A ball cage inside a hardened steel sleeve needs an end stop that can be fitted after the cage is in. Take the outer wall of the stop's groove as datum: the groove is 25.7 mm across and runs 0.7 mm inward. The way in is a 24.7 mm bore, crossed by another groove, 25.6 mm across, from 0.5 to 1.0 mm outward. The centred cage has its shoulder 0.75 mm inward, reaching 22.15 mm across and 24.4 mm at six lobes, and needs at least 0.1 mm of end play there. Its 20.5 mm collar, with a 0.3 mm root fillet, projects to 0.15 mm short of the datum. A seal lies just outside the datum. Ball drag pushes the cage against the stop with about 4 N, in grease at up to 80 °C. Two go in each of 200,000 products, so 400,000 a year.

The stop must shrink through 24.7 mm and grow again to 25.7 mm, so it is a split ring blanked from hard spring steel strip. Its free diameter is 26.1 mm, which keeps it pressed into the groove.

Closing to the entry bore shortens the circumference by π × 1.4 = 4.4 mm, so the gap is 5 mm. With a 2 mm radial width, closing strains the edges by about 0.5%. In the groove the gap is still 3.7 mm.

The thickness of 0.61 mm is more than the 0.5 mm width of the outer groove, so the ring cannot drop in there. It also leaves 0.14 mm to the cage shoulder. The bore, 22.1 mm free and about 21.7 mm fitted, clears the collar and its fillet. The corners at the gap are rounded to 0.5 mm.

CAD program (CadQuery, mm):

```python
"""Stop ring, drawn free. Z points outward; the face at z = RING_T bears on the datum, the groove's outer wall."""

import cadquery as cq

RING_D, RING_BORE, RING_T = 26.1, 22.1, 0.61
RING_GAP, RING_CORNER = 5, 0.5

ring = (
    cq.Workplane("XY")
    .circle(RING_D / 2)
    .circle(RING_BORE / 2)
    .extrude(RING_T)
    .cut(cq.Workplane("XY").box(RING_D, RING_GAP, RING_T, centered=(False, True, False)))
    .edges("|Z")
    .fillet(RING_CORNER)
)

result = ring
```
